- Holds a 1.1 kg safety scanner in the nose of a driverless vehicle. The scanner stays in place when the front cover slides off forward.
- Datum: bottom middle of the scanner's back. The scanner dips 4 degrees forward.
- Scanner: 102 wide, 170 high. M5 threads in both sides, 13 ahead of the back, 114 and 154 up. A plug, 28 x 18, leaves the back at 130 up.
- Support: a steel nose skirt, 3 thick, its inner face about 24 ahead of the datum and its top edge 4 below.
- A steered motor swings past behind, to 11 ahead of the datum in the middle and 6 ahead at 52 to either side; its plugs reach 12 above the datum, and 22 when the sprung wheel is pushed right up.
- The cover's recess is 126 wide.
- The scanner's angle must not shift after knocks.
- 40 a year.

The scanner has threads only in its sides, and the skirt lies below it, ahead of its back, so I bend a channel from 4 mm S235 that embraces it and weld it to the skirt.

Folding cannot promise the exact width between two legs. I make the inside 105, which is 3 wider than the scanner, and leave 1.5 a side for peeled shims. The screws then clamp without drawing the legs in and turning the scanner. Outside it is 113, so the cover's recess passes with 6.5 to spare each side.

The motor's swing shapes the lower half. The back plate ends 30 above the datum, over the motor's plugs. Below that only two strips, 14 wide, run down against the skirt and pass about 5 mm ahead of the motor.

A 36 mm hole in the back lets the plug through. The holes in the legs are drilled after bending, so that both sides line up.

The model, in build123d:

```python
"""Scanner bracket. A channel that lines the recess, with its origin under the scanner's back. Z runs up that back, which leans 4 degrees forward in the vehicle. Its legs stand against the skirt, clear of the traction motor's swing.
Inside, it is 3 wider than the scanner; shims, peeled to fit, take up what bending leaves."""

from math import sqrt
from build123d import *

CABINET_LOW = 184
NOSE = 955
NOSE_BOW = 1800
SKIRT_T = 3
SCANNER_X = 927
SCANNER_Z = 186
SCANNER_W = 102
SCANNER_H = 170
SCANNER_DIP = 4  # its scan plane, 26 above its foot, is 200 above the floor at the bumper, 193 at 0.1 m ahead of it and 109 at the field's end
SCANNER_HOLES = ((13, 114), (13, 154))
SCANNER_PLUG_Z = 130
SCANNER_SHEET = 4
SCANNER_SHIM = 1.5
FREE = {3: 3.4, 4: 4.5, 5: 5.5, 6: 6.6, 8: 9, 10: 11, 12: 13.5}
UP = (Align.CENTER, Align.CENTER, Align.MIN)
CUT = Mode.SUBTRACT
PX = (1, 0, 0)
PY = (0, 1, 0)
PZ = (0, 0, 1)
SIDES = (-1, 1)


def at(x=0, y=0, z=0, way=PZ, across=None):
    """A place whose Z points along way, and its X along across."""
    return Location(Plane((x, y, z), across or (PY if abs(way[0]) > 0.9 else PX), way))


def rod(d, z0, z1, places=((0, 0),), mode=Mode.ADD):
    with Locations(*places), Locations((0, 0, min(z0, z1))):
        Cylinder(d / 2, abs(z1 - z0), align=UP, mode=mode)


def holes(places, d, depth=None):
    """Through holes, or holes that go depth down from their places."""
    if depth:
        rod(d, -depth, 0, places, CUT)
    else:
        with Locations(*places):
            Hole(d / 2)


def outline(*corners):
    """A sketch through corners (x, y) or (x, y, radius)."""
    with BuildSketch() as sketch:
        points = [c[:2] for c in corners]
        area = sum(a[0] * b[1] - a[1] * b[0] for a, b in zip(points, points[1:] + points[:1]))
        Polygon(*(points if area > 0 else points[::-1]), align=None)
        for x, y, r in [c for c in corners if len(c) == 3]:
            fillet(sketch.vertices().sort_by_distance((x, y, 0))[0], r)
    return sketch.sketch


def folded(path, t, r):
    """The section of sheet t thick that lies left of path, with inside radius r at each corner."""
    points = [Vector(*p) for p in path]
    ways = [(b - a).normalized() for a, b in zip(points, points[1:])]
    lefts = [Vector(-w.Y, w.X) for w in ways]
    near, far = [path[0]], [tuple(points[0] + lefts[0] * t)[:2]]
    for p, a, b in zip(points[1:], lefts, lefts[1:]):
        turns_left = a.cross(b).Z > 0
        near.append((p.X, p.Y, r + t if turns_left else r))
        far.append((*tuple(p + (a + b) * (t / (1 + a.dot(b))))[:2], r if turns_left else r + t))
    return outline(*near, path[-1], tuple(points[-1] + lefts[-1] * t)[:2], *reversed(far))


def bow_at(y, apex, bow):
    """How far forward a bowed front stands at y."""
    return apex - bow + sqrt(bow**2 - y**2)


SCANNER_AT = Pos(SCANNER_X, 0, SCANNER_Z) * Rot(0, SCANNER_DIP, 0)

t, half = SCANNER_SHEET, SCANNER_W / 2 + SCANNER_SHIM + SCANNER_SHEET
skirt, rim, top = bow_at(half, NOSE - SKIRT_T, NOSE_BOW - SKIRT_T), CABINET_LOW - 1, SCANNER_Z + SCANNER_H
leg = [(skirt - 14, SCANNER_Z + 30), (skirt - 14, 120), (skirt, 120), (skirt, rim), (NOSE, rim), (NOSE + 4, top)]
leg = [(SCANNER_AT.inverse() * Pos(x, 0, z)).position for x, z in leg]
with BuildPart() as part:
    extrude(Pos(0, 0, -100) * folded([(40, half), (-t, half), (-t, -half), (40, -half)], t, t), 100 + SCANNER_H, dir=PZ)
    extrude(Plane.XZ * outline((-t, leg[0].Z), *[(p.X, p.Z) for p in leg], (-t, leg[-1].Z)), half, both=True, mode=Mode.INTERSECT)
    holes([at(x, s * half, z, (0, s, 0)) for s in SIDES for x, z in SCANNER_HOLES], FREE[5], t)
    holes([at(0, 0, SCANNER_PLUG_Z, PX)], 36, t)

result = part.part
```
